- Joins the drive gear of a pipette's figure counter to the counter's axle. It lets go during calibration, when a pawl must hold the axle instead.
- Datum: the top of the shelf under it. The steel axle is 3 mm thick from 0.45 mm up and 2.5 mm below. The clutch must turn it without slip.
- The drive gear turns loosely on the same axle, its underside at 2.85 mm. A recess there, 1 mm deep, has ten teeth: 6.64 mm across the outer lands, 5.04 mm across the inner. A spring presses the gear down with 0.7 N.
- The pawl is a cone pointing at the axle, its tip 2.6 mm from the axis. It is 0.5 mm thick there and 1.3 mm thick 0.7 mm further out. It rests at 0.75 mm, clear of the clutch, and rises 2 mm.
- The gear begins to rise 0.2 mm after the pawl and lifts 1.8 mm.
- The axle always stops at multiples of 36°.
- Room: 3.35 mm round the axis.
- Steam at 121 °C; 10,000 a year.

The counter must never be free, so the pawl has to take hold before the gear lets go. One set of dogs serves both.

- **Ten dogs, 36° apart,** match the axle's stopping places, so a gap always faces the pawl. They are 6.4 mm across and 0.8 mm deep.
- **Dogs 2.2 mm long.** The top 1 mm sits in the gear; the pawl enters the rest from below. The gear is free only after 1.2 mm of pawl travel, when the pawl is already well between the dogs.
- **Plain hub below,** 4.7 mm across and 1.6 mm high. The resting pawl clears it by 0.25 mm.
- **Tapered ends.** The last 0.3 mm of the dogs narrows, to find the recess again.
- **Bore 2.97 mm,** pressed on the 3 mm axle. That stretches it by 0.03 / 3 = 1%.

PEEK is chosen for that grip: it creeps little at 121 °C. The part is injection moulded, and its gate is sunk 0.5 mm into the underside, so that no stub rubs on the shelf.

The part in FreeCAD (millimetres):

```python
"""Counter clutch. Its underside is at z = 0, which is 0.05 mm above the top of the shelf."""

import math

import FreeCAD as App
import Part
from FreeCAD import Vector

READING = [0, 0, 4, 0]  # tenths first; that wheel bears 0, 2, 4, 6, 8 twice
WHEEL_Z = 35.5
WHEEL_H = 6
CLUTCH_GATE = Vector(1.9, 0, 0.5)
SHELF_Z, SHELF_T = WHEEL_Z + len(READING) * WHEEL_H + 0.25, 1.8
CLUTCH_Z = SHELF_Z + SHELF_T + 0.05
GEAR_Z = 64.4
DOGS, DOG_R, DOG_DEPTH, DOG_Z, DOG_GRIP = 10, 3.2, 0.8, 1.6, 1  # a dog is 0.2 microlitres
AXLE_STEPS = [(2, 8), (2.5, 28.3), (3, 40.8), (4.8, 41.8)]  # diameter, up to


def serration(teeth, tip, depth, land, z):
    """Straight-flanked teeth with a gap on +x; land: the share of a pitch that is flat at tip and root."""
    tooth = [(tip - depth, -land), (tip - depth, land), (tip, 1 - land), (tip, 1 + land)]
    points = []
    for k in range(teeth):
        for r, at in tooth:
            angle = (2 * k + at) * math.pi / teeth
            points.append(Vector(r * math.cos(angle), r * math.sin(angle), z))
    return Part.makePolygon(points + points[:1])


def dogs(z, grow=0):
    return serration(DOGS, DOG_R + grow, DOG_DEPTH, 0.3, z)


top = GEAR_Z + DOG_GRIP - CLUTCH_Z
hub = Part.makeCylinder(DOG_R - DOG_DEPTH - 0.05, DOG_Z)
crown = Part.makeLoft([dogs(DOG_Z), dogs(top - 0.3), dogs(top, -0.3)], True, True)
clutch = hub.fuse(crown).removeSplitter()

gate = Part.makeBox(2, 1.2, 1, CLUTCH_GATE - Vector(1, 0.6, 1))
bore = Part.makeCylinder((AXLE_STEPS[2][0] - 0.03) / 2, top + 2, Vector(0, 0, -1))

result = clutch.cut(gate).cut(bore).removeSplitter()
Part.show(result)
```
